- Foot under each arm of a 650 g racing drone; four a craft, 12,000 a year.
- It sits on the flat underside of an arm 18 mm wide.
- Along the arm, measured from the hub centre, the space from 30 to 100 mm is free. Hub plates lie inboard and motor screw heads outboard.
- The lowest hard parts, screw heads at the hub, hang 3.7 mm below the arm's underside and must not strike the ground.
- It softens landings on grass and hard ground. A bad one puts about 75 N on each foot.
- The arm can spare no holes for it.
- Pilots replace lost pads at the track without tools.

Soft foam with its own adhesive needs neither holes nor tools. The pad is cut from strip on a steel-rule die, one stroke a piece.

It is 12 mm thick, which leaves 8.3 mm between the hub's screw heads and the ground for the foam to squash. At 13 mm wide it keeps 2.5 mm inside each edge of the arm, so a slightly crooked pad still sticks over its whole face.

The length is 30 mm, well within the free space. Standing still, each pad carries 1.6 N on about 354 mm2, or 4.5 kPa. The ends are full half-rounds, so there are no corners for grass to catch and peel. Whether 75 N squashes it by more than 8.3 mm, and how well it stays on when wet, are still to be tested.

CAD program (CadQuery, mm):

```python
"""Landing pad.

x runs along the arm, z up to its underside. The origin is the middle of the pad's ground face, 81 mm out from the hub centre.
"""

import cadquery as cq

PAD_L = 30
PAD_W = 13
PAD_H = 12

pad = cq.Workplane("XY").slot2D(PAD_L, PAD_W).extrude(PAD_H)

result = pad
```
